- The job: divide the side of a desk pedestal into two panels, and hold the near edge of each.
- Above and below are rails 24 mm thick, their facing edges 443 mm apart. Each has a groove 10 deep and 8.2 wide, centred 12 mm behind the show face.
- To left and right are solid wood panels 277 mm wide, with edges 8 thick centred on the same line. Each is glued to this piece with its edge 6.5 mm inside, and moves only at its far edge.
- The panels' visible openings run from 25 mm either side of the muntin's centre line.
- Drawer runners pass behind, 24 mm from the show face.
- It carries no drawer load, only the panels, under 1 kg each.
- Four to a desk, 60 desks a year: 240.
- Indoors, with seasonal changes of moisture.

Both panels are fixed here so that all their movement goes outward, to the far edges. That makes the muntin a strip with a groove down each side: 50 mm wide, 24 thick and 443 between shoulders, in mahogany with the grain upright.

The grooves are 10 mm deep and leave a solid web of 30 mm. A panel's edge goes in only 6.5 mm, so it never touches the bottom. The grooves run out through the ends, which leaves tenons 30 wide, 8 thick and 9.5 long. These drop into the rails' own grooves, so the rails need no mortises.

It is planed to section and routed. A 4 mm chamfer runs along both front edges and ends in the same rounded corners as a cutter leaves on the rails, so the moulding reads as continuous round each panel.

The part in FreeCAD (millimetres):

```python
"""Muntin."""

import FreeCAD as App
import Part
from FreeCAD import Vector

FIT, END_GAP = 0.2, 0.5  # play across and beyond a tenon
TENON = 8
FRAME_T = 24
MUNTIN_W = 50
STICKING = 4
PANEL_Z = (234, 677)
LIP = (FRAME_T - TENON) / 2
GROOVE = 10
PANEL_H = PANEL_Z[1] - PANEL_Z[0]
HANDS = (-1, 1)

body = Part.makeBox(
    MUNTIN_W, PANEL_H, FRAME_T, Vector(-MUNTIN_W / 2, -PANEL_H / 2, -FRAME_T)
)

tenon_length = PANEL_H + 2 * (GROOVE - END_GAP)
tenons = Part.makeBox(
    MUNTIN_W,
    tenon_length,
    TENON,
    Vector(-MUNTIN_W / 2, -tenon_length / 2, -LIP - TENON),
)

grooves = [
    Part.makeBox(
        2 * GROOVE,
        2 * PANEL_H,
        TENON + FIT,
        Vector(k * MUNTIN_W / 2 - GROOVE, -PANEL_H, -LIP - TENON - FIT / 2),
    )
    for k in HANDS
]

# The chamfer round a panel, stopped in the corners.
slot_width = 2 * STICKING + 2
top = slot_width / 2
bottom = top - STICKING
run = PANEL_H - 2
profile = Part.makePolygon(
    [
        Vector(-top, -run / 2, 0),
        Vector(top, -run / 2, 0),
        Vector(bottom, -run / 2, -STICKING),
        Vector(-bottom, -run / 2, -STICKING),
        Vector(-top, -run / 2, 0),
    ]
)
straight = Part.Face(profile).extrude(Vector(0, run, 0))
end = Part.makeCone(
    bottom, top, STICKING, Vector(0, run / 2, -STICKING), Vector(0, 0, 1), 180
)
cutter = straight.multiFuse([end, end.rotated(Vector(0, 0, 0), Vector(0, 0, 1), 180)])
sticking = [cutter.translated(Vector(k * (MUNTIN_W / 2 + 1), 0, 0)) for k in HANDS]

result = body.fuse(tenons).removeSplitter()
for tool in grooves + sticking:
    result = result.cut(tool)
result = result.removeSplitter()
Part.show(result)
```
